This part carries one drive wheel of a 409 kg barrow and closes its gear case. Datum: inner face of the frame's side plate, on the axle; outward is positive.

- Side plate: 8 thick, with a 76.8 wide saddle open below, and four 11 mm holes on a 150 circle.
- Gear case: rim face at -16, bore 176, outside 204, six M6 screws on a 190 circle. The gear's face is at -23.
- Bearings: two 6205 (25 x 52 x 15), at -4 to 11 and 57 to 72.
- Shaft seal: 40 x 55 x 7, from 76.5.
- Wheel hub: widens to 50 diameter at 86.
- Load: 2,000 N upward at 127.5, and 150 N m of drive torque.
- Grease inside, muck and water outside.
- 50 a year.

The wheel stands outside both bearings, so the outer one takes 2,000 x 124 / 61 = 4.1 kN. The boss round it is 72 in diameter, which leaves a 10 mm wall. 6061-T6 carries this at about a third of steel's weight. At 50 a year I turn it from bar, as a casting would need a pattern and the same machining.

Both bearings sit against shoulders of a 46 bore. The seal's seat is larger than the bearing, so the outer bearing passes through it.

A 76 diameter step drops into the saddle from below. The flange is 204 x 16 and serves as the case's lid: a 3 mm spigot centres it in the 176 bore and ends 4 short of the gear. Four M10 threads take the side plate's bolts and six M6 threads the case's. The M10 holes run right through the lid into the grease, where the flange sealant doesn't close them, so their bolts go in with medium threadlocker all round the thread, which keeps grease in and water out. The threads are wiped free of grease first, and the bolts still come out with hand tools; they get fresh threadlocker each time they go back. The boss ends at 84, 2 before the hub widens.

CAD program (FreeCAD, mm):

```python
"""Axle housing. Holds both wheel bearings and the seal. Its flange is the lid of the gear case, which is packed with grease and closed on flange sealant."""

import FreeCAD as App
import Part
from FreeCAD import Vector
from math import cos, radians, sin

PLATE = 8
SADDLE_D = 76
DRIVE_PCD = 150
CASE_D = 204
CASE_BORE = 176
CASE_PCD = 190
FLANGE_T = 16
SPIGOT_H = 3
BOSS_D, BOSS_END, HOUSING_BORE = 72, 84, 46
BEARING_OD = 52
BEARING_W = 15
BEARING_Z = (-4, 57)
SEAL_OD = 55
SEAL_Z = 76.5
PRESS = 0.01
SPIGOT_PLAY = 0.12


def sind(a):
    return sin(radians(a))


def cosd(a):
    return cos(radians(a))


def polar(r, angle):
    return r * cosd(angle), r * sind(angle)


def ring_of(pcd, count, start=0):
    return [polar(pcd / 2, start + k * 360 / count) for k in range(count)]


def turned(profile):
    """Revolves a profile of (radius, z) corners about z."""
    points = [Vector(r, 0, z) for r, z in profile]
    face = Part.Face(Part.makePolygon(points + points[:1]))
    return face.revolve(Vector(0, 0, 0), Vector(0, 0, 1), 360)


def bore(shape, diameter, z0, z1, places=((0, 0),)):
    return shape.cut([Part.makeCylinder(diameter / 2, z1 - z0, Vector(x, y, z0)) for x, y in places])


DRIVE_BOLTS = ring_of(DRIVE_PCD, 4, 45)
CASE_SCREWS = ring_of(CASE_PCD, 6, 30)
SEAT, SEAL_SEAT, SPIGOT_R = BEARING_OD - PRESS, SEAL_OD - PRESS, (CASE_BORE - SPIGOT_PLAY) / 2
HOUSING_OUTSIDE = [(BOSS_D / 2 - 1, BOSS_END), (BOSS_D / 2, BOSS_END - 1), (BOSS_D / 2, PLATE + 6), (SADDLE_D / 2, PLATE + 2), (SADDLE_D / 2, 0), (CASE_D / 2 - 1, 0), (CASE_D / 2, -1),
                   (CASE_D / 2, -FLANGE_T), (SPIGOT_R, -FLANGE_T), (SPIGOT_R, 0.8 - FLANGE_T - SPIGOT_H), (CASE_BORE / 2 - 0.8, -FLANGE_T - SPIGOT_H)]
HOUSING_INSIDE = [(SEAT / 2 + 1, -FLANGE_T - SPIGOT_H), (SEAT / 2, 1 - FLANGE_T - SPIGOT_H), (SEAT / 2, BEARING_Z[0] + BEARING_W), (HOUSING_BORE / 2, BEARING_Z[0] + BEARING_W),
                  (HOUSING_BORE / 2, BEARING_Z[1]), (SEAT / 2, BEARING_Z[1]), (SEAT / 2, SEAL_Z - 0.5), (SEAT / 2 + 0.3, SEAL_Z),
                  (SEAL_SEAT / 2, SEAL_Z), (SEAL_SEAT / 2, BOSS_END - 0.5), (SEAL_SEAT / 2 + 0.5, BOSS_END)]

housing = turned([*HOUSING_OUTSIDE, *HOUSING_INSIDE])
housing = bore(housing, 10, -FLANGE_T - SPIGOT_H, 0, DRIVE_BOLTS)  # M10, open to the grease; medium threadlocker seals the bolts
housing = bore(housing, 6, -FLANGE_T, 0, CASE_SCREWS)

result = housing
Part.show(result)
```
